This part joins a linear slide's moving table to the upright of a gantry bridge, and it sets the bridge square to the slide. It also carries the scale's read head.

Datum: the table's centre and top face, with x outward and y to the rear. The table is 40 x 40, with M4 threads at x ±14, y ±12 and 3 mm pins standing 5 high at x ±14, y 0. The upright's sole is 15 wide, centred on x 29.5, from y -8 to 48. It has M4 threads at y 6, 23 and 39 and 3 mm pins, 4 long, at y -3 and 31. One pin of each pair is a diamond pin, at x -14 on the table and at y 31 on the upright, and takes up 0.1 in the distance of the holes. The read head's top is level with the table, with M3 threads at x 27, y -14 and -30.

At the rear end of travel a bearing block stands at y 52, and it is 2 higher than the table's top. A stall lifts the upright with 103 N, acting 96 ahead of the table's centre. Forty a year.

The table and the read head are level and the upright can stand on top, so a flat plate does the job: 6.35 mm 6061, laser-cut, drilled and reamed in a jig, then anodised with the pin holes plugged, since the coat would close them by 0.01 to 0.02. The thickness takes the table's 5 mm pins in full.

Outward it ends at 37, flush with the upright. At the front a tongue 16 wide reaches y -36 to carry the read head, and the rest stops at the table's edge. At the rear it ends at y 48. That is the full length of the sole and 4 short of the bearing block, which it would hit, since the block is higher than the plate's underside.

The stall twists the strip between table and upright with 103 x 96 = 9.9 N m. Over a section of 68 x 6.35 that is about 11 MPa.

The pin holes are reamed 0.02 over size, so the plate slips on and still squares the bridge. Countersunk M4 screws hold it on the table.

The part in build123d (millimetres):

```python
"""Left foot, from the middle of the table's top face; x runs inward here, so the upright and the read head lie at negative x."""

from typing import NamedTuple
from build123d import *

UP = (0, 0, 1)
DOWN = (0, 0, -1)
PLATE = 6.35
BODY_W = 40
TABLE_L = 40
TABLE_HOLES = (12, 14)
READER_HOLES = 8
READER_Y = 27
Y_READER_AHEAD = 22
Y_SPAN = 430
Y_TABLE = 196
BEAM_Y = 225
RISER_X = 237
RISER_T = 15
RISER_SOLE = (-37, 19)
RISER_SCREWS = (-23, -6, 10)
RISER_DOWELS = (-32, 2)
CLEARANCE = {2: 2.4, 2.5: 2.9, 3: 3.4, 4: 4.5, 5: 5.5, 6: 6.6}
COUNTERBORE = {2: 4.4, 2.5: 5, 3: 6, 4: 7.5}
TIGHT = 0.02  # holes for pressed dowels are reamed so much under, and those that slip over them so much over


class Holes(NamedTuple):
    """Like holes that start at spots and run one way."""

    spots: list
    along: tuple
    d: float
    depth: float
    through: bool = True
    tap: float = 0
    pitch: float = 0
    thread: float = 0
    ream: bool = False
    sink: float = 0
    seat: float = 0
    seat_depth: float = 0


def clearance(spots, along, size, thick, seat_depth=0):
    return Holes(spots, along, CLEARANCE[size], thick, seat=COUNTERBORE[size] if seat_depth else 0, seat_depth=seat_depth)


def countersunk(spots, along, size, thick):
    return Holes(spots, along, CLEARANCE[size], thick, sink=2.24 * size)


def reamed(spots, along, d, depth, through=True):
    return Holes(spots, along, d, depth, through, ream=True, sink=d + 0.6)


def drill(table):
    """Cuts a table of holes into the part that is being built."""
    for h in table.values():
        r = (h.tap or h.d) / 2
        rim = [(h.seat / 2, 0), (h.seat / 2, h.seat_depth), (r, h.seat_depth)] if h.seat else [(h.sink / 2, 0), (r, h.sink / 2 - r)] if h.sink else [(r, 0)]
        wall = [(r, h.thread), (h.d / 2, h.thread), (h.d / 2, h.depth)] if h.tap and h.thread < h.depth else [(r, h.depth)]
        point = (0, h.depth + (0 if h.through else 0.3 * h.d))
        tool = Solid.revolve(Face(Wire.make_polygon([(a, 0, b) for a, b in [(0, 0), *rim, *wall, point]])), 360, Axis.Z)
        with Locations(*[Plane(spot, z_dir=h.along) for spot in h.spots]):
            add(tool, mode=Mode.SUBTRACT)


def grid(xs, ys, zs):
    """Every point with one of these x, y and z."""
    xs, ys, zs = (v if isinstance(v, (tuple, list)) else [v] for v in (xs, ys, zs))
    return [(x, y, z) for x in xs for y in ys for z in zs]


def about(middle, half):
    return (middle - half, middle + half)


def both(half):
    return (-half, half)


def corners(sketch, points):
    """The sketch's vertices that lie nearest to these points."""
    return [sketch.vertices().sort_by_distance((*p, 0))[0] for p in points]


def outline(*points):
    """A polygon of points (x, y) or (x, y, corner radius)."""
    with BuildSketch() as sketch:
        Polygon(*[p[:2] for p in points], align=None)
        for r in sorted({p[2] for p in points if len(p) > 2}):
            fillet(corners(sketch, [p[:2] for p in points if p[2:] == (r,)]), r)
    return sketch.sketch


def table_fixing(across):
    """A plate's screws and dowels on a slide's table; across says that the slide runs along the plate's y."""
    a, b = TABLE_HOLES[::-1] if across else TABLE_HOLES
    dowels = grid(both(a), 0, PLATE) if across else grid(0, both(b), PLATE)
    return {"table": countersunk(grid(both(a), both(b), PLATE), DOWN, 4, PLATE), "dowels": reamed(dowels, DOWN, 3 + TIGHT, PLATE)}


RISER_ON_FOOT = (RISER_X + RISER_T / 2 - Y_SPAN / 2, BEAM_Y - Y_TABLE)


def foot_plate_holes(hand):
    """The left foot is dowelled to its table and squares the bridge; the right one finds its place on its table before it is screwed down."""
    table = table_fixing(True)
    if hand > 0:
        table = {"table": clearance(table["table"].spots, DOWN, 4, PLATE), "dowels": Holes(table["dowels"].spots, DOWN, 3.6, PLATE)}
    return {**table, "reader": clearance(grid(hand * READER_Y, about(-Y_READER_AHEAD, READER_HOLES), PLATE), DOWN, 3, PLATE),
            "riser": clearance(grid(hand * RISER_ON_FOOT[0], [RISER_ON_FOOT[1] + k for k in RISER_SCREWS], 0), UP, 4, PLATE),
            "riser dowels": reamed(grid(hand * RISER_ON_FOOT[0], [RISER_ON_FOOT[1] + k for k in RISER_DOWELS], PLATE), DOWN, 3 + TIGHT, PLATE)}


LEFT_FOOT_HOLES = foot_plate_holes(-1)
holes = LEFT_FOOT_HOLES
hand = -1
holes = holes

w, out, nose, end = BODY_W / 2, RISER_ON_FOOT[0] + RISER_T / 2, -Y_READER_AHEAD - READER_HOLES - 6, RISER_ON_FOOT[1] + RISER_SOLE[1]
with BuildPart() as plate:
    extrude(outline((-w, -TABLE_L / 2, 2), (w + 1, -TABLE_L / 2, 4), (w + 1, nose, 2), (out, nose, 2), (out, end, 1), (-w, end, 2)), PLATE)
    if hand < 0:
        mirror(about=Plane.YZ, mode=Mode.REPLACE)
    drill(holes)

result = plate.part
```
